A heavy storage heater stands on four of these, each running from front to back under its sheet-steel base.

- The base's underside is 12 mm above the floor and flat for 237 mm from front to back.
- Load: up to 1 kN on the worst foot. A pull on the cabinet's top can shift it towards the front end.
- The floor may be carpet, vinyl or wood, so the load has to be spread.
- The feet are fitted last. The base's underside is then fully open, and its upper face can still be reached beside each foot through the cabinet's open front, back and ends.
- Dry room, with floor cleaning now and then.
- 80,000 a year.

At 80,000 a year a constant section from a progressive die is the cheap answer, so I make the foot a hat section in 1.5 mm galvanised DX51D strip. It is 12 mm high and 233.4 mm long, which keeps it within the flat of the base.

The sole is 32 mm wide, 26 mm of it flat. At 1 kN the floor sees 1,000 / (26 × 233) = 0.16 MPa. The two upright walls carry the load in compression at about 1.4 MPa. The full length means the load can move forward and still be over the foot.

The brims reach out to 64 mm overall, with about 14 mm of flat on each side for spot welding. A 6 mm pilot hole in the sole serves the die.

CAD program (CadQuery, mm):

```python
"""Foot."""

import cadquery as cq

DEPTH = 255
SKIN, FRAME = 0.8, 1.5  # sheet of case and chassis; each is bent round its own thickness
REAR_Y = DEPTH - 2 * SKIN
BRICK_W = 166
PANEL_BOARD = 30
FACE_GAP = 2
LINING_W = BRICK_W + 2 * FACE_GAP
CORE_Y = REAR_Y - PANEL_BOARD - LINING_W / 2
FRONT_Y = CORE_Y - LINING_W / 2 - PANEL_BOARD
FOOT_H = 12
PLINTH_Y = 10

sole, brim, top = 16, 32, FOOT_H - FRAME
start, end = PLINTH_Y + 6, REAR_Y - 4

foot = (
    cq.Workplane("XZ", origin=(0, start, 0))
    .polyline([
        (-brim, top), (-sole, top), (-sole, 0), (sole, 0), (sole, top), (brim, top),
        (brim, FOOT_H), (sole - FRAME, FOOT_H), (sole - FRAME, FRAME),
        (-sole + FRAME, FRAME), (-sole + FRAME, FOOT_H), (-brim, FOOT_H),
    ])
    .close()
    .extrude(start - end)
)

# inner, then outer radii of the bends
foot = (
    foot.edges("|Y")
    .filter(lambda e: abs(e.Center().x) < brim - 1 and FRAME / 2 < e.Center().z < FOOT_H - FRAME / 2)
    .fillet(FRAME)
)
foot = (
    foot.edges("|Y and (<Z or >Z)")
    .filter(lambda e: abs(e.Center().x) < sole + FRAME / 2)
    .fillet(2 * FRAME)
)

# pilot hole
foot = foot.cut(cq.Workplane("XY", origin=(0, FRONT_Y + 10, 0)).circle(6 / 2).extrude(4))

result = foot
```
